Once a flowmeter's probe is set, this part has to hold its stem still. Line pressure pushes the stem up with 636 N, and with 954 N in the pressure test.

The stem is ground 316L tube, 17.957 to 18.000 mm across. Any place that has been gripped may later slide through O-rings, so it mustn't be scored.

Take the mouth of the gland's bore as datum. Below it the bore is a cone, 22.5 mm at the mouth, narrowing by 15° a side for 6 mm. Above it a nut closes the space with a flat roof at 4.5 mm; the roof has an 18.5 mm hole, and the room under it is 25.5 mm across. Greased and tightened to 30 N m, the nut presses down with 5.6 kN. When it is eased by half a turn the stem must come free.

The room is wet, and the gland may reach 130 °C. Make 3,000 a year.

Grip without scoring calls for a metal softer than the stem, with a large bearing face. Phosphor bronze gives the first and a plain 17.92 mm bore the second. That bore is just under the smallest stem, so the collet springs lightly onto it.

The outside follows the gland's 15° cone, and the nut's roof drives it in. With friction of 0.15 (8.5°), 5.6 kN becomes 5.6 / tan 23.5° = 12.9 kN of squeeze and 12.9 x 0.15 = 1.9 kN of hold, twice the test's push. As 15° is steeper than the friction angle, the cone lets go when the nut is eased.

The tip stops 1 mm short of the cone's floor. Using up that travel would close the bore by 0.54 mm, or 1.7 mm of its circumference, and the single 2.5 mm slit has room for it.

The back is 23 mm across, which keeps the roof's pressure near 39 MPa. Cone and bore are turned in one chucking from tube, then it is slit.

The model, in CadQuery:

```python
"""Collet: z runs up from the gland's lower end; the mouth of the gland's bore, the datum, is at z = 84."""

from math import radians, tan
import cadquery as cq

GLAND_TOP = 84
NUT_ROOF = 88.5
CONE_D, CONE_ANGLE = 22.5, 15
COLLET_Z, COLLET_KNEE, COLLET_BORE, COLLET_SLIT = 79, 85, 17.92, 2.5
COLLET_TIP_D, COLLET_D = (CONE_D + 2 * (z - GLAND_TOP) * tan(radians(CONE_ANGLE)) for z in (COLLET_Z, COLLET_KNEE))
COLLET_OUT = [(COLLET_TIP_D, COLLET_Z), (COLLET_D, COLLET_KNEE), (COLLET_D, NUT_ROOF)]
COLLET_IN = [(COLLET_BORE, NUT_ROOF), (COLLET_BORE, COLLET_Z)]

# the nut's flat roof drives it into the body's cone, which keeps it from turning; at 30 N m it holds 1.9 kN
collet = (
    cq.Workplane("XZ")
    .polyline([(d / 2, z) for d, z in COLLET_OUT + COLLET_IN])
    .close()
    .revolve(360, (0, 0, 0), (0, 1, 0))
)
slit = cq.Workplane("XY", origin=(COLLET_D / 2, 0, GLAND_TOP)).box(COLLET_D, COLLET_SLIT, COLLET_D)

result = collet.cut(slit)
```
